A reception robot's torso shell splits down the middle. This is the left half, which also carries a fixed trim arm.

From the robot's centre on the floor (left is -x, front is -y):
- Height: from inside the skirt, whose top is at z 716 but dips to z 688 at the side, from y -41 to 25, to the neck seam at z 1157.
- M3 threads on the frame face left at x -104: (y, z) = (-63, 872), (-61, 983), (58, 872), (62, 983); and at x -86: (76, 1149).
- The arm's 7 mm bosses end at x -134: (-30, 985), (4, 985), (-12, 1012); and at x -110: (-40, 752), (-26, 772). Their screws must not show.
- Openings shared with the right half: a front door from z 756, ±85 wide at its foot; an apron up to z 735; a back cover from z 765 to 1075; panels on top round the neck, out to about x ±110.
- Staff may push a shoulder with 100 N.
- 2,000 a year.

All the screw points face sideways, and that settles the mould: it opens sideways, and every cup and bore draws with it. The half is PC-ABS with a 3 mm wall, painted.

Five cups run from the frame's faces out to the skin. Their screws go in from the side and sink into 6.6 mm bores, on floors 2.5 mm thick. A 100 N push would come to 20 N a screw if they shared it evenly, but they don't. From the front, at z 1095, it acts 123 mm above the middle of the five and turns the half on them, so the top screw takes about 50 N in shear. Where a 3 mm screw bears on its 2.5 mm floor that is about 7 N/mm², well within what PC-ABS carries.

The arm's bosses enter 8.4 mm cups from outside and rest on similar floors. Their screws are driven from inside the shell before it is fitted, so none shows.

The openings leave little seam. In front, only 20 mm of wall joins the halves between apron and door. One fin there and three at the back reach 8 mm under the other half and keep the seam flush. The edge round the door is bevelled, 10 mm wide at the foot and narrowing to 2 mm.

CAD program (CadQuery, mm):

```python
"""Torso left."""

import math
import cadquery as cq

UP = (0, 0, 1)
FRONT = (0, -1, 0)
RIGHT = (1, 0, 0)
LEFT = (-1, 0, 0)
WALL = 3
SEAM = 0.6  # between neighbouring shells
DRAFT = 0.7
CUP_FLOOR = 2.5
FIN_GAP, FIN_LEAD = 0.15, 0.8  # under the wall of the other half, at a fin's root and at its tip
SHEET = 3  # all steel brackets: one diameter of M3 thread; their inside bend radius is the same
CLEAR = {2.2: 2.5, 2.9: 3.2, 3: 3.4, 3.5: 3.9, 4: 4.5, 5: 5.5, 6: 6.6}
SKIRT_SEAM_Y = 8
BODY = [(z, half, front, back, SKIRT_SEAM_Y, *full) for z, half, front, back, *full in (
    (262, 239, -242, 298, 0.17, 0.17), (282, 230, -230, 284, 0.17, 0.17), (315, 217, -212, 261, 0.16, 0.15), (345, 206, -196, 239, 0.15, 0.13),
    (380, 193, -181, 215, 0.15, 0.11), (420, 179, -168, 192, 0.15, 0.1), (460, 166, -158, 173, 0.16, 0.1), (540, 146, -144, 142, 0.18, 0.11),
    (620, 132, -135, 119, 0.21, 0.12), (700, 122, -131, 105, 0.24, 0.13), (760, 120, -130, 101, 0.23, 0.14), (840, 126, -133, 102, 0.19, 0.13),
    (920, 141, -140, 107, 0.11, 0.09), (1000, 163, -150, 116, 0.02, 0.03), (1060, 177, -156, 122, -0.05, -0.04), (1095, 179, -157, 124, -0.08, -0.08),
    (1130, 166, -154, 124, -0.08, -0.08), (1172, 140, -146, 123, -0.08, -0.08))]
SHOULDERS = [(1015, 262, -176, 190, 40, -0.05, 0), (1044, 240, -157, 178, 40, -0.05, 0), (1070, 220, -137, 166, 42, -0.05, 0), (1096, 198, -112, 152, 44, -0.05, 0),
             (1115, 177, -81, 140, 46, -0.04, 0), (1126, 157, -55, 133, 48, -0.03, 0), (1138, 126, -14, 126, 56, 0, 0), (1148, 104, 18, 122, 68, 0, 0),
             (1157, 88, 34, 119, 76, 0, 0), (1168, 77, 44, 116, 79, 0, 0)]  # a 12 mm finger clears the head when it looks down
ARMPIT = [(127, 735, 0.08), (122, 800, 0.15), (126, 880, 0.14), (135, 955, 0.09), (143, 1000, 0.03), (153, 1032, -0.02), (171, 1070, -0.05), (200, 1108, -0.05)]
ARMPIT_Y = 25
APRON = [(99, 375, 56), (108, 690), (108, 710), (94, 710, 8), (69, 735, 14)]
SHELL_FIN = (1.8, 4, 8)
TORSO_BOTTOM, NECK_SEAM_Z = 678, 1157
CHEST = [(85, 756, 30), (93, 930), (96, 1030), (96, 1200)]
SILL_BEVEL, SILL_LAND = [(756, 10), (782, 2)], 1.5  # the torso's bevel round the door: its width at two heights, and the edge that is left
NECKLINE = [(96, -200), (96, -124), (103, -101, 6), (93, -73), (113, -34, 60), (101, 30, 100), (80, 84)]  # seen from above
TORSO_FINS = [(-90, 745), (90, 696), (90, 748), (90, 1096)]  # turn and height; those of the two halves lie side by side
BACK_COVER = [(62, 765, 16), (66, 1075, 16)]
TORSO_SCREWS = [(-63, 872), (-61, 983), (58, 872), (62, 983)]
NAPE_SCREW, NAPE_POST = (76, 1149), 30  # under the neck's seam, into the end of a 30 mm standoff on the frame
ARM_MOUNTS = [(134, -30, 985), (134, 4, 985), (134, -12, 1012), (110, -40, 752), (110, -26, 772)]  # three at the shoulder, two where the hand lies on the hip
CHEEK_X = 44
CHEEK_T = 12
MAST_X = 91
MAST = (20, 40)
MAST_OUT = MAST_X + MAST[0] / 2


def level(z):
    return cq.Plane((0, 0, z), RIGHT, UP)


def facing(y):
    """Sketch plane at y, with x across and z up; its normal points to the front."""
    return cq.Plane((0, y, 0), RIGHT, FRONT)


def both(half):
    """A whole outline from its right half."""
    return [*half, *((-c[0], *c[1:]) for c in reversed(half))]


def outline(plane, corners, grow=0):
    """A closed wire through corners (u, v, radius), counterclockwise, grown all round."""
    points = [cq.Vector(c[0], c[1], 0) for c in corners]
    runs = []
    for k, corner in enumerate(corners):
        into = (points[k] - points[k - 1]).normalized()
        onward = (points[(k + 1) % len(points)] - points[k]).normalized()
        point = points[k] + (into + onward).cross(cq.Vector(0, 0, 1)) * (grow / (1 + into.dot(onward)))
        if len(corner) < 3:
            runs.append([point])
            continue
        radius = corner[2] + grow * math.copysign(1, into.cross(onward).z)
        half = math.acos(into.dot(onward)) / 2
        cut = radius * math.tan(half)
        runs.append([point - into * cut, point + (onward - into).normalized() * (radius / math.cos(half) - radius), point + onward * cut])
    path = cq.Workplane(plane).moveTo(runs[-1][-1].x, runs[-1][-1].y)
    for run in runs:
        path = path.lineTo(run[0].x, run[0].y)
        if len(run) == 3:
            path = path.threePointArc((run[1].x, run[1].y), (run[2].x, run[2].y))
    return path.close()


def row_at(rows, z):
    """The row at height z, on curves that never overshoot the given rows."""
    steps = [b[0] - a[0] for a, b in zip(rows, rows[1:])]
    rates = [[(v - u) / h for u, v in zip(a, b)] for a, b, h in zip(rows, rows[1:], steps)]
    slopes = [rates[0], *([2 * p * q / (p + q) if p * q > 0 else 0 for p, q in zip(a, b)] for a, b in zip(rates, rates[1:])), rates[-1]]
    k = max(0, min(sum(r[0] <= z for r in rows) - 1, len(steps) - 1))
    h, t = steps[k], (z - rows[k][0]) / steps[k]
    return [(1 + 2 * t) * (1 - t) ** 2 * a + t * (1 - t) ** 2 * h * p + t * t * (3 - 2 * t) * b + t * t * (t - 1) * h * q
            for a, b, p, q in zip(rows[k], rows[k + 1], slopes[k], slopes[k + 1])]


def on_row(row, turn):
    z, half, front, back, widest, full_front, full_back = row
    c, s = math.cos(math.radians(turn)), math.sin(math.radians(turn))
    full = (full_front + full_back) / 2 + (full_back - full_front) / 2 * s
    v = s * (1 + full * c * c)
    return cq.Vector(half * c * (1 + full * s * s), widest + (back - front) / 2 * v + ((back + front) / 2 - widest) * v * v, z)


def normal(rows, z, turn):
    row = row_at(rows, z)
    along = on_row(row, turn + 0.1) - on_row(row, turn - 0.1)
    return along.cross(on_row(row_at(rows, z + 2), turn) - on_row(row_at(rows, z - 2), turn)).normalized()


def spot(rows, z, turn, inset=0):
    """The point at height z that lies so far under the skin; turn is 0 on the right and -90 in front."""
    out = normal(rows, z, turn)
    flat = cq.Vector(out.x, out.y, 0)
    return on_row(row_at(rows, z), turn) - flat * (inset / flat.Length ** 2)


def skin_y(rows, x, z, inset, end):
    """The y at which the skin passes x and z, in front (-1) or behind (1)."""
    low, high = 0, 180
    for _ in range(24):
        turn = (low + high) / 2
        point = spot(rows, z, end * turn, inset)
        low, high = (turn, high) if point.x > x else (low, turn)
    return point.y


def closed(points):
    return cq.Wire.assembleEdges([cq.Edge.makeSpline(points, periodic=True, parameters=list(range(len(points) + 1)))])


def hoop(rows, z, inset=0, start=90):
    return closed([spot(rows, z, start + 15 * k, inset) for k in range(24)])


def heights(rows, count):
    return [rows[0][0] + (rows[-1][0] - rows[0][0]) * k / (count - 1) for k in range(count)]


def body(inset=0):
    return cq.Workplane(obj=cq.Solid.makeLoft([hoop(BODY, z, inset) for z in heights(BODY, 25)]))


def shoulders(inset=0):
    return cq.Workplane(obj=cq.Solid.makeLoft([hoop(SHOULDERS, z, inset) for z in heights(SHOULDERS, 14)]))


def armpit(inset=0):
    rows, sections = [(z, x, slant) for x, z, slant in ARMPIT], []
    for y in (-170, 140):
        points = []
        for z in heights(rows, 12):
            (_, x, slant), rise = row_at(rows, z), (row_at(rows, z + 2)[1] - row_at(rows, z - 2)[1]) / 4
            points.append(cq.Vector(x + slant * (y - ARMPIT_Y) - inset * math.hypot(1, rise), y, z))
        corners = [points[-1], cq.Vector(240, y, points[-1].z), cq.Vector(240, y, points[0].z), points[0]]
        sections.append(cq.Wire.assembleEdges([
            cq.Edge.makeSpline(points, parameters=list(range(12))),
            *(cq.Edge.makeLine(a, b) for a, b in zip(corners, corners[1:])),
        ]))
    return cq.Workplane(obj=cq.Solid.makeLoft(sections, True))


def chest(inset=0):
    """The body under its sloping shoulders."""
    below = cq.Workplane(level(SHOULDERS[0][0])).rect(700, 700).extrude(-800)
    return body(inset).intersect(shoulders(inset).union(below))


def torso(inset=0):
    return chest(inset).cut(armpit(inset))


def chest_opening():
    return outline(facing(-90), both(CHEST)).extrude(150)


def neckline():
    """What the torso leaves open on top, for light panel and collar."""
    return outline(level(1035), both(NECKLINE)).extrude(200)


def back_opening():
    return outline(facing(60), both(BACK_COVER)).extrude(-120)


def apron_opening():
    return outline(facing(-20), both(APRON), SEAM).extrude(200)


def cone(at, diameter, start, end):
    """A drafted round to the right of a point, that has its diameter at start, and widens toward end."""
    x, y, z = at
    length = end - start
    wide = diameter / 2 + length * math.tan(math.radians(DRAFT))
    return cq.Workplane(obj=cq.Solid.makeCone(diameter / 2, wide, length, cq.Vector(x + start, y, z), cq.Vector(*RIGHT)))


def cup(at, bore=6.6, length=60):
    """A screw cup, from the face that it stands on out to the wall."""
    return cone(at, bore + 4, 0, length)


def cup_bore(at, screw=3, bore=6.6, length=60):
    x, y, z = at
    pin = cq.Workplane("YZ", origin=(x - 1, y, z)).circle(CLEAR[screw] / 2).extrude(CUP_FLOOR + 2)
    return cone(at, bore, CUP_FLOOR, length).union(pin)


def seam_fin(rows, z, turn, inset, toward, size, skin):
    """A fin inside a shell that reaches past the seam, under the wall of the other half; it runs out in the skin behind it."""
    (thickness, depth, reach), slope, toward = size, math.tan(math.radians(DRAFT)), cq.Vector(*toward)
    out = normal(rows, z, turn)
    plane = cq.Plane(spot(rows, z, turn, inset), out - toward * out.dot(toward), toward)
    root, tip = 2 * 22 * depth * slope, -2 * reach * slope
    blade = (
        cq.Workplane(plane)
        .workplane(offset=-22 * depth)
        .center(4 - depth / 2, 0)
        .rect(depth + 8 + root, thickness + root)
        .workplane(offset=22 * depth + reach)
        .rect(depth + 8 + tip, thickness + tip)
        .loft(ruled=True)
    )
    behind = cq.Workplane(plane).workplane(offset=-SEAM / 2).rect(800, 800).extrude(-400)
    tongue = (
        cq.Workplane(cq.Plane(plane.origin, plane.xDir, plane.yDir * -1))
        .polyline([(-9, -2), (-FIN_GAP, -2), (-FIN_GAP, 0), (-FIN_LEAD, reach), (-9, reach)])
        .close()
        .extrude(5, both=True)
    )
    return blade.intersect(behind).intersect(skin).union(blade.intersect(tongue))


def torso_cups():
    return [(MAST_OUT + SHEET, y, z) for y, z in TORSO_SCREWS] + [(CHEEK_X + CHEEK_T + NAPE_POST, *NAPE_SCREW)]


def arm_cups():
    return [(x - CUP_FLOOR, y, z) for x, y, z in ARM_MOUNTS]


def bevel(opening, widths, land, face):
    """Cuts a bevel round the foot and sides of an opening in the front: from its land, out through the face. Both lie so far under the body's skin."""
    (low, wide), (high, narrow) = widths
    side = cq.Wire.assembleEdges(outline(level(0), both(opening)).edges("not >Y").vals())
    hand = math.copysign(1, side.positionAt(1).x)

    def rim(share, inset, y=None):
        points = []
        for k in range(61):
            at, out = side.positionAt(k / 60), side.tangentAt(k / 60).cross(cq.Vector(0, 0, hand))
            width = wide + (narrow - wide) * min(max((at.y - low) / (high - low), 0), 1)
            x, z, _ = (at + out * (share * width - 0.5)).toTuple()
            points.append(cq.Vector(x, skin_y(BODY, x, z, inset, -1) if y is None else y, z))
        return cq.Wire.assembleEdges([
            cq.Edge.makeSpline(points, parameters=list(range(61))),
            cq.Edge.makeLine(points[-1], points[0]),
        ])

    rims = [rim(-0.1, 0, -50), rim(-0.1, land + 0.25), rim(1.4, face - 0.7), rim(1.4, 0, -300)]
    return cq.Workplane(obj=cq.Solid.makeLoft(rims, True))


def make_torso_half(side):
    """Either half, drawn as the right one."""
    half = cq.Workplane("XY", origin=(SEAM / 2, 0, TORSO_BOTTOM)).box(
        300 - SEAM / 2, 800, NECK_SEAM_Z - SEAM / 2 - TORSO_BOTTOM, centered=(False, True, False)
    )
    hollow = torso(WALL)
    for at in torso_cups():
        hollow = hollow.cut(cup(at))
    for at in arm_cups():
        hollow = hollow.cut(cup(at, 8.4))
    shell = torso().intersect(half).cut(hollow)

    for opening in (chest_opening(), neckline(), apron_opening(), back_opening()):
        shell = shell.cut(opening)
    shell = shell.cut(bevel(CHEST[:3], SILL_BEVEL, WALL - SILL_LAND, 0))

    for at in torso_cups():
        shell = shell.cut(cup_bore(at))
    for at in arm_cups():
        shell = shell.cut(cup_bore(at, 3.5, 8.4))

    skin = body(1)
    for turn, z in TORSO_FINS:
        shell = shell.union(seam_fin(BODY, z + 3 * side, turn, WALL, LEFT, SHELL_FIN, skin))
    return shell


result = make_torso_half(-1).mirror("YZ")
```
